Please design the shelf inside the tug's nose that carries the switchgear and steadies the steering head tube. Positions are (across from centre, ahead of the bulkhead), in mm.

- Head tube: 76 diameter at (0, 130). A kerb strike loads it with 1,650 N sideways here.
- Nose cover, 2 thick: front 245 wide outside, 245 ahead; flanks folded back 57°. Each takes an M6 screw here, 270 along the flank.
- Side-panel returns, 2 thick, cover the bulkhead beyond ±250.
- Board, M3: (100 and 200, 20 and 80).
- Sensor, M4: (±12, 182). Clip, M4: (51, 132).
- Contactor, M5: (−78, 91.5 and 175.5). Fuse block, M5: (−47 and 17, 68).
- Horn, M6: (−180, 55). Fuse post, M8: (−78, 55).
- Deck posts, 16 diameter, welded on top: (±236, 27), (±95, 215).
- Snap-in cable bushes, 30 diameter: (±152, 151), (75, 150), (215, 50).

Sixty a year, in a damp but covered space.

One flat plate can hold the tube, the cover and all the switchgear. I cut it by laser from 10 mm S235 and weld it to bulkhead and head tube. The holes for the threads, 2.5 to 6.8 mm, are too small for the laser in this thickness and are drilled. Paint after welding keeps the damp off. The kerb load hardly matters: 1,650 N over 76 × 10 mm is 2 MPa. The cover's screws set the thickness. An M6 thread in the plate's edge leaves 2 mm of steel on each side, and it is tapped 12 mm deep.

The flanks of the plate lie against the inside of the cover, so these screws pull metal onto metal. The front edge stays 8 mm clear of the cover. At the back, only the middle 496 mm touches the bulkhead; the ends step forward 2.5 mm to clear the panel returns.

The tube's hole is 76.4 mm, which lets the tube slide in before welding. All the devices screw into tapped holes, so none needs a nut underneath.

CAD program (CadQuery, mm):

```python
"""Nose shelf. y = 0 is the bulkhead's front face and the nose points to -y, so distances ahead of the bulkhead are negative here; z = 0 is the plate's underside."""

import math
import cadquery as cq

BODY_W = 560
NOSE_L = 245
NOSE_W = 245
FACET_ANGLE = 57
SHEET = 2
PANEL_RETURN = 30
FACET_SCREW = 270  # along a facet, from its front corner
PLATE = 10
SMALL_BUSH = 30
FEED_X = 78
DROP_AT = (152, -151)  # where the battery leads pass the shelf
SIGNAL_AT = (75, -150)
RISER_AT = (215, -50)
STEER_Y = -130
CONE_Z = (324, 587)  # backs of the two inner rings 30206
HEAD_TUBE = (CONE_Z[0], [(76, CONE_Z[1])])
SENSOR_POSTS = [(x, STEER_Y - 52) for x in (-12, 12)]
FUSE_POST_AT = (-FEED_X, -55)
CONTACTOR_AT = (-FEED_X, -133.5)
CONTACTOR_FEET = 42
HORN_AT = (-180, -55)
FUSE_BLOCK_AT = (-15, -68)
FUSE_BLOCK_FEET = 32
LOOP_CLIP_AT, CLIP_SCREW = (62, -132), 11  # holds the fixed end of the head cable's loop
BOARD_AT = (150, -50)
BOARD_HOLES = [(x, y) for x in (-50, 50) for y in (-30, 30)]
EDGE_THREAD = 12
PITCH = {2: 0.4, 3: 0.5, 4: 0.7, 5: 0.8, 6: 1, 8: 1.25, 10: 1.5, 12: 1.75, 16: 2}
SIDES = (-1, 1)


def sin(degrees):
    return math.sin(math.radians(degrees))


def cos(degrees):
    return math.cos(math.radians(degrees))


def facet(side, along, z):
    """On the outside of a nose facet, with z pointing out of it."""
    run = cq.Vector(side * cos(FACET_ANGLE), sin(FACET_ANGLE), 0)
    origin = cq.Vector(side * NOSE_W / 2, -NOSE_L, z) + run * along
    return cq.Location(cq.Plane(origin, run * side, cq.Vector(side * sin(FACET_ANGLE), -cos(FACET_ANGLE), 0)))


def nose_half_width(y, inset=0):
    return NOSE_W / 2 + (NOSE_L + y) * cos(FACET_ANGLE) / sin(FACET_ANGLE) - inset / sin(FACET_ANGLE)


def mirrored(half):
    """An outline that is symmetric about x = 0, from its half at +x."""
    return [*half, *((-x, y) for x, y in reversed(half))]


def tapped(d, thread):
    """A blind hole down from z = 0 with the drill's point, tapped to the depth of thread."""
    core = (d - PITCH[d]) / 2
    depth = thread + 3 * PITCH[d]
    return (
        cq.Workplane("XZ")
        .polyline([(0, 0), (d / 2, 0), (d / 2, -thread), (core, -thread), (core, -depth), (0, -depth - core * 0.6)])
        .close()
        .revolve(360, (0, 0), (0, 1))
    )


CONTACTOR_SCREWS = [(CONTACTOR_AT[0], CONTACTOR_AT[1] + k * CONTACTOR_FEET) for k in SIDES]
BOARD_POSTS = [(BOARD_AT[0] + x, BOARD_AT[1] + y) for x, y in BOARD_HOLES]
FUSE_BLOCK_SCREWS = [(FUSE_BLOCK_AT[0] + k * FUSE_BLOCK_FEET, FUSE_BLOCK_AT[1]) for k in SIDES]
CLIP_POST = (LOOP_CLIP_AT[0] - CLIP_SCREW, LOOP_CLIP_AT[1])
SHELF_HOLES = [(3, BOARD_POSTS), (4, [*SENSOR_POSTS, CLIP_POST]), (5, CONTACTOR_SCREWS + FUSE_BLOCK_SCREWS), (6, [HORN_AT]), (8, [FUSE_POST_AT])]
SHELF_BUSHES = [*((side * DROP_AT[0], DROP_AT[1]) for side in SIDES), SIGNAL_AT, RISER_AT]
EDGE_SCREWS = [facet(side, FACET_SCREW, PLATE / 2) * cq.Location((0, 0, -SHEET)) for side in SIDES]


def nose_outline(front_inset):
    """Between the facets, and notched round the side panels' returns."""
    notch, back = BODY_W / 2 - PANEL_RETURN - 2, -SHEET - 0.5
    front, rear = [(nose_half_width(y, SHEET), y) for y in (-NOSE_L + front_inset, back)]
    return mirrored([front, rear, (notch, back), (notch, 0)])


plan = cq.Workplane("XY").polyline(nose_outline(10)).close()
for d, spots in [(HEAD_TUBE[1][0][0] + 0.4, [(0, STEER_Y)]), (SMALL_BUSH, SHELF_BUSHES), *SHELF_HOLES]:
    plan = plan.pushPoints(spots).circle(d / 2)

plate = plan.extrude(PLATE)
for screw in EDGE_SCREWS:
    plate = plate.cut(cq.Workplane(obj=tapped(6, EDGE_THREAD).val().moved(screw)))

result = plate
```
